Water that leaks inside the cabinet runs down into the stand. Catch it there, at least 1 litre, so that a sensor can raise the alarm before the floor gets wet.

The pan lies loose on a flat steel floor plate. Measure x forward from the plate's rear edge and y from its centreline, positive to the right. The leaks fall from two 12 mm holes at x 75 and 130, both at y −100. The sensor is a disc 30 mm across that stands on the pan's floor at x 110, y −140.

The pan goes in from the open rear, between legs whose inner faces are at y ±193. Levelling studs, 10 mm across, may rise through the plate at x 18 and x 570, y ±175. The stand's front panel begins at x 568.

It sees deionised water at room temperature in a clean room. We build 200 machines a year, with one pan in each.

A wide, shallow tray suits this place. At 500 × 380 mm it passes between the legs with 3 mm on each side. Centred at x 303, it covers x 53 to 553, which takes in both drip holes and stays clear of the levelling studs.

A height of 10 mm is enough. Inside, about 494 × 374 × 7 mm holds 1.3 litres.

I vacuum-form it from 3 mm polypropylene sheet. The pan comes out in one piece with no seam to leak, it can't rust, and 200 a year don't pay for an injection mould. The tool is hollow, so the underside takes its flat face and the pan lies steady on the plate.

So shallow a pan stretches the sheet by only about 6% in area, to 2.8 mm on average. The floor meets the tool early and stays near 3 mm; the walls and the floor's edge thin more. The model draws the walls at 2.8 mm and the floor at 2.3 mm, which is too thin for the floor and shows 0.7 mm too much depth inside. The floor must be redrawn at 3 mm. Walls with 5 degrees of draft release from the tool. Corners of 20 mm in plan, and 6 mm outside along the floor's edge, keep the sheet from thinning too far there.

The model, in CadQuery:

```python
"""Drip pan, about its middle, its underside on z = 0. On the floor plate that middle lies at x 303, y 0."""

from math import radians, tan
import cadquery as cq

PAN = (500, 380, 10)
PAN_WALL, PAN_FLOOR = 2.8, 2.3  # as drawn; the formed floor stays near 3
PAN_DRAFT, PAN_CORNER_R, PAN_OUTER_R, PAN_INNER_R = 5, 20, 6, 4.5


def pan_form(inset, bottom, top, radius):
    """The drip pan's shape as a solid, so far within its outer wall and between two heights."""
    narrower = inset + (PAN[2] - bottom) * tan(radians(PAN_DRAFT))
    outline = (
        cq.Sketch()
        .rect(PAN[0] - 2 * narrower, PAN[1] - 2 * narrower)
        .vertices()
        .fillet(PAN_CORNER_R - narrower)
        .reset()
    )
    return (
        cq.Workplane("XY")
        .placeSketch(outline)
        .extrude(top - bottom, taper=-PAN_DRAFT)
        .faces("<Z")
        .edges()
        .fillet(radius)
        .translate((0, 0, bottom))
    )


skin, basin = pan_form(0, 0, PAN[2], PAN_OUTER_R), pan_form(PAN_WALL, PAN_FLOOR, PAN[2], PAN_INNER_R)

result = skin.cut(basin)
```
